Front skin of a 1 m indoor guide robot. It hides frame and sensors and takes pushes of 40 N. 1,000 a year. Heights are from the floor, other sizes from the vertical centre axis.

- Covers from 27 mm up to a neckline at 677 in front and 722 at the sides: a round column, 194 to 221 wide, flaring into a base.
- Stays behind safety edges 167 to each side, 167 ahead in the middle and 180 at the front corners.
- Frame faces for M4 screws, driven from behind: 84 each side, 106 ahead, 198 high; 71 each side, 46 ahead, 404 and 639 high.
- Meets a 3 mm rear shell on the axis plane; that shell's outer lip is 1.35 thick and 3.3 deep.
- Openings: 20 mm sensor hole at 208, seated 113 ahead; window 24 to 34 wide, 268 to 594; arched slot 109 x 7 at 612.
- Clears 120 mm side rings centred at 98, and panel hooks at 475 and 640.

The skin needs six fixings, three openings and a seam in one piece, so I mould it in ABS with a 3 mm wall. The tool opens forwards and parts along the side seams. The sensor hole lies on the middle line, so it takes the gate and is drilled out to 20 mm afterwards.

Each screw face gets a boss 10 mm across at its end, with a 5.6 mm socket for a threaded insert. That leaves 2.2 mm of plastic round it. A common M4 heat-set insert wants a 5.6 mm hole with about 2 mm of plastic round it: a 5 mm socket would be 0.6 mm too tight, and an 8.6 mm boss would leave only 1.5 mm round the wider hole. The bosses are long, so they have 0.6 degrees of draft and thin gussets. They are cored down to the wall to limit sink marks.

At the seam an inner tongue, 1.35 thick and 3 long, slides behind the rear shell's lip with 0.3 mm to spare at its root and 0.1 to 0.2 mm at its tip, where the two drafts close in, and keeps the skins level. Two 1.2 mm ribs stiffen the broad front of the base. The seam is cut away for the side rings and hooks.

The part in CadQuery (millimetres):

```python
"""Front shell."""

import math
import cadquery as cq

WALL = 3
DRAFT = 1.5
COLUMN_ROWS = [(410, 98, 98, 66, 74, 0, 1), (500, 102, 102, 66, 74, 0, 1), (600, 107, 107, 66, 74, 0, 1),
               (675, 110.5, 110.5, 66, 74, 0, 1), (740, 109, 109, 66, 74, 0, 1)]
FRONT_ROWS = [(20, 165, 156, 130, 174, 0, 0), (100, 161.5, 143, 129, 166, 0, 0), (150, 159, 135, 128, 161, 3, 0),
              (200, 156, 127, 127, 156, 12, 0), (228, 152, 121, 126, 152, 15, 0), (245, 142, 117, 120, 144, 14, 0.1),
              (265, 126, 112, 104, 123, 10, 0.35), (285, 111, 107, 86, 100, 4, 0.65), (310, 101, 102, 70, 80, 0, 0.9),
              (340, 97, 99, 66, 74, 0, 1), *COLUMN_ROWS]
BODY_LEVELS = [20, 50, 80, 110, 140, 165, 185, *range(200, 330, 10), 335, 355, 380, *range(410, 741, 30)]
CORNER_AT, CORNER_BLEND, NOSE_W = 0.55, 0.03, 36  # the first two are shares of the way from the seam to the middle
BODY_STATIONS = [-0.04, 0, 0.04, 0.1, 0.2, 0.31, 0.41, 0.48, 0.52, 0.55, 0.58, 0.62, 0.69, 0.77, 0.85, 0.93]
HEM_Z, NECK_SIDE_Z, NECK_FRONT_Z = 27, 722, 677
LAP, LAP_GAP = 3, 0.3  # tongue along the side seams
STRIP_TOP, STRIP_STEP, STRIP_FOOT = 594, 365, 268
STRIP_TOP_W, STRIP_NECK_W, STRIP_FOOT_W = 29, 24, 34
SLOT_W, SLOT_H, SLOT_Z, SLOT_ARCH = 102, 7, 612, 8
SONAR_Z = 208
SONAR_HOLE = 20
SONAR_Y = -125
RING_D = 120
RING_Z = 98
RING_X = 149
RING_LEAN = 3
HOOK_Y = 7
HOOK_ZS = (475, 640)
HOOK_SLOTS = (12, 11)  # the upper slot sets a panel's height, the lower takes up the mouldings' scatter
BRACKET_ZS, BRACKET_X, BRACKET_Y, BRACKET_STEP = (390, 625), 71, 46, 14
DECK_FRONT_Y = -106
DECK_FRONT_X = 84
DECK_SCREW_Z = 198
FRONT_FIXINGS = [(s * x, z, y) for s in (1, -1) for x, z, y in
                 [(DECK_FRONT_X, DECK_SCREW_Z, DECK_FRONT_Y), *((BRACKET_X, z + BRACKET_STEP, -BRACKET_Y) for z in BRACKET_ZS)]]


def taper(length, draft=DRAFT):
    """What a drafted face gains over a length."""
    return abs(length) * math.tan(math.radians(draft))


def boss(x, z, d, start, end, draft=DRAFT):
    """Drafted round boss or hole along y: d across at the start, widening toward the end."""
    return cq.Workplane(obj=cq.Solid.makeCone(
        d / 2, d / 2 + taper(end - start, draft), abs(end - start),
        cq.Vector(x, start, z), cq.Vector(0, math.copysign(1, end - start), 0)))


def rib(x, z, w, h, start, end, draft=DRAFT):
    """Drafted oblong rib or recess along y: w by h at the start, widening toward the end."""
    more = taper(end - start, draft)
    return (cq.Workplane("XZ", origin=(x, start, z)).rect(w, h)
            .workplane(offset=start - end).rect(w + 2 * more, h + 2 * more)
            .loft(ruled=True))


def eased(rows, at):
    """The row at a place between the given ones, on curves that never overshoot them."""
    k = max(0, min(len(rows) - 2, sum(row[0] <= at for row in rows) - 1))
    step = rows[k + 1][0] - rows[k][0]
    t, out = (at - rows[k][0]) / step, []
    for i in range(1, len(rows[0])):
        rates = [(b[i] - a[i]) / (b[0] - a[0]) for a, b in zip(rows, rows[1:])]
        slopes = [rates[0], *(2 * p * q / (p + q) if p * q > 0 else 0 for p, q in zip(rates, rates[1:])), rates[-1]]
        out.append((1 + 2 * t) * (1 - t) ** 2 * rows[k][i] + t * t * (3 - 2 * t) * rows[k + 1][i]
                   + step * t * (1 - t) * ((1 - t) * slopes[k] - t * slopes[k + 1]))
    return out


def body_point(row, u):
    """A point of the body's section, u of the way from the side seam to the middle."""
    width, depth, corner_x, corner_y, nose, roundness = row

    def cornered(u):
        if u < CORNER_AT:
            t = u / CORNER_AT
            return cq.Vector(width - (width - corner_x) * (0.16 * t + 0.84 * max(t, 0) ** 2), corner_y * t)
        t = (1 - u) / (1 - CORNER_AT)
        return cq.Vector(corner_x * t, depth - nose + (corner_y - depth + nose) * t * t + nose * math.exp(-(corner_x * t / NOSE_W) ** 2))

    base = sum((cornered(u + CORNER_BLEND * k / 8) for k in range(-7, 8, 2)), cq.Vector()) * (1 / 8)
    y = depth * math.sin(u * math.pi / 2)
    column = cq.Vector((width - taper(6) * math.tanh(y / 6)) * math.cos(u * math.pi / 2), y)
    return base * (1 - roundness) + column * roundness


def body_net():
    """For each level the skin's points, each with the level step that leads 1 mm under the skin."""
    net = []
    for z in BODY_LEVELS:
        row, above, below, level = eased(FRONT_ROWS, z), eased(FRONT_ROWS, z + 3), eased(FRONT_ROWS, z - 3), []
        for u in [*BODY_STATIONS, 1]:
            along = (body_point(row, u + 0.005) - body_point(row, u - 0.005)).normalized()
            inward = cq.Vector(-along.y, along.x)
            slope = (body_point(above, u) - body_point(below, u)).dot(inward) / 6
            level.append((body_point(row, u), inward * math.hypot(1, slope)))
        net.append(level)
    return net


BODY_NET = body_net()


def body(under=0):
    """The front half of the body as a solid, so far under the skin; it runs a little past the seam."""
    stations, sections = [*BODY_STATIONS, 1, *(2 - u for u in reversed(BODY_STATIONS))], []
    for z, level in zip(BODY_LEVELS, BODY_NET):
        right = [point + inward * under for point, inward in level]
        points = [*(cq.Vector(p.x, -p.y, z) for p in right), *(cq.Vector(-p.x, -p.y, z) for p in right[-2::-1])]
        sections.append(cq.Wire.assembleEdges([cq.Edge.makeSpline(points, parameters=stations),
                                               cq.Edge.makeLine(points[-1], points[0])]))
    return cq.Workplane(obj=cq.Solid.makeLoft(sections))


def column_radius(z):
    return eased(FRONT_ROWS, z)[0]


def body_side_view(seam=0):
    """Hem, seam and neckline of the shell (y, z)."""
    reach = 200
    fall = (NECK_SIDE_Z - NECK_FRONT_Z) / column_radius(NECK_FRONT_Z)
    return ([(-y, HEM_Z + y * taper(1, 0.6)) for y in (-seam, reach)]
            + [(-y, NECK_SIDE_Z - y * fall) for y in (reach, -seam)])


def strip_cutter():
    top, neck, foot = STRIP_TOP_W / 2, STRIP_NECK_W / 2, STRIP_FOOT_W / 2
    top_z, foot_z = STRIP_TOP - top, STRIP_FOOT + foot
    return (cq.Workplane("XZ", origin=(0, -70, 0))
            .moveTo(foot, foot_z)
            .lineTo(foot, STRIP_STEP - 5)
            .lineTo(neck, STRIP_STEP + 5)
            .lineTo(top, top_z)
            .threePointArc((0, STRIP_TOP), (-top, top_z))
            .lineTo(-neck, STRIP_STEP + 5)
            .lineTo(-foot, STRIP_STEP - 5)
            .lineTo(-foot, foot_z)
            .threePointArc((0, STRIP_FOOT), (foot, foot_z))
            .close()
            .extrude(70))


def slot_cutter():
    x, z, h = SLOT_W / 2, SLOT_Z - SLOT_ARCH, SLOT_H / 2
    radius = (x ** 2 + SLOT_ARCH ** 2) / (2 * SLOT_ARCH)
    hs, hc = h * x / radius, h * (1 - SLOT_ARCH / radius)
    return (cq.Workplane("XZ", origin=(0, -70, 0))
            .moveTo(-x - hs, z + hc)
            .threePointArc((0, SLOT_Z + h), (x + hs, z + hc))
            .threePointArc((x + hc, z - hs), (x - hs, z - hc))
            .threePointArc((0, SLOT_Z - h), (-x + hs, z - hc))
            .threePointArc((-x - hc, z - hs), (-x - hs, z + hc))
            .close()
            .extrude(70))


# bosses, gussets and ribs
fittings = boss(0, SONAR_Z, SONAR_HOLE + 4, SONAR_Y + 12, SONAR_Y - 8)
for x, z, y in FRONT_FIXINGS:
    fittings = fittings.union(boss(x, z, 10, y, y - 50, 0.6))
    fittings = fittings.union(rib(x, z, 1.2, 26, y - 8, y - 50, 0.6))
for z, y in ((110, -134), (150, -126)):
    fittings = fittings.union(rib(0, z, 330, 1.2, y, y - 45, 0.6))

room = body(WALL).cut(fittings)

rebate = (cq.Workplane("XY", origin=(0, 0, HEM_Z - 3))
          .box(400, LAP + 1, NECK_SIDE_Z - HEM_Z + 9, centered=(True, False, False))
          .cut(body((WALL + LAP_GAP) / 2)))

shell = (body()
         .intersect(cq.Workplane("YZ", origin=(-200, 0, 0)).polyline(body_side_view(LAP)).close().extrude(400))
         .cut(room)
         .cut(rebate))

# what the seam leaves open for the side rings and the side panels' hooks
lean = math.radians(RING_LEAN)
for side in (1, -1):
    seat = cq.Plane(origin=(side * RING_X, 0, RING_Z),
                    xDir=(-side * math.sin(lean), 0, math.cos(lean)),
                    normal=(side * math.cos(lean), 0, math.sin(lean)))
    shell = shell.cut(cq.Workplane(seat).workplane(offset=-25).circle(RING_D / 2 + 0.5).extrude(50))
for z, height in zip(HOOK_ZS, HOOK_SLOTS):
    shell = shell.cut(rib(0, z, 260, height, -HOOK_Y - 0.05, 8, 1))

shell = shell.cut(strip_cutter()).cut(slot_cutter())
shell = shell.cut(cq.Workplane("XZ", origin=(0, SONAR_Y + 13, SONAR_Z)).circle(SONAR_HOLE / 2).extrude(19))

# seats of the M4 inserts, cored down to the wall
core = body(WALL - 0.4)
for x, z, y in FRONT_FIXINGS:
    socket = (cq.Workplane("XZ", origin=(x, y + 1, z)).circle(5.6 / 2).extrude(7)
              .union(boss(x, z, 5.6, y - 6, y - 45, -0.5))
              .intersect(core))
    shell = shell.cut(socket)

result = shell
```
